Three of these tie the two end discs of a hanging filter element together. They carry the lower disc with everything on it, and they decide how hard a felt seal is squeezed.

Heights are from the lower disc's upper face.
- Discs: 304, 1.52 mm thick, each with 4.2 mm holes at 36.5 mm radius.
- Filter layers between them: 67 mm across, 160 mm high, topped by a 3 mm felt pad that should lose a fifth of its thickness.
- Vessel head: its underside is at 180 mm, already in place when the upper disc is fastened, so fasteners come in from the side.

The lower disc is fixed for good; the upper one goes on last, with hand tools. The load below the upper disc is 0.75 kg, with jolts of 2.5 g in any direction. Annual quantity is 450.

The felt should end up 2.4 mm thick on layers 160 mm high, so the bar's body is 162.4 mm long between shoulders. The upper disc is tightened down until it meets them, and the squeeze no longer depends on the fitter's hand.

The body is 5 mm thick, which leaves 0.5 mm to the filter; a 6 mm bar would touch it. Both ends are turned down to 4 mm. The lower one is 3 mm long and passes through its disc for welding, hence 304. The upper one is a 9 mm M4 stud. Above it 8.6 mm stays free under the head, enough to slip in a 4.2 mm lock nut from the side.

A sideways jolt gives each bar 0.75 × 9.81 × 2.5 / 3 = 6.1 N. With both ends held, the thread's 3.1 mm core bends at 6.1 × 81 / 3.0 = 165 MPa; 304 yields at about 200, so this is to be tested.

The model, in build123d:

```python
"""Support bar."""

from build123d import *

M4 = (4, 0.7)
SQUEEZE = 0.8
ELEMENT_L = 160
FELT_T = 3
ELEMENT_TOP = ELEMENT_L + SQUEEZE * FELT_T
BAR_D = 5
BAR_FOOT = 3
BAR_STUD = 9


def boss(d, z0, z1, mode=Mode.ADD):
    with Locations((0, 0, (z0 + z1) / 2)):
        Cylinder(d / 2, abs(z1 - z0), mode=mode)


def rims(piece, *which):
    """The round edges about z, each named by its diameter and height."""
    return [e for e in piece.edges().filter_by(GeomType.CIRCLE) if any(abs(2 * e.radius - d) < 0.005 and (e.arc_center - Vector(0, 0, z)).length < 0.005 for d, z in which)]


top = ELEMENT_TOP + BAR_STUD
with BuildPart() as bar:
    boss(BAR_D, 0, ELEMENT_TOP)
    boss(M4[0], -BAR_FOOT, top)
    chamfer(rims(bar, (M4[0], -BAR_FOOT), (M4[0], top)), 0.5)

result = bar.part
```
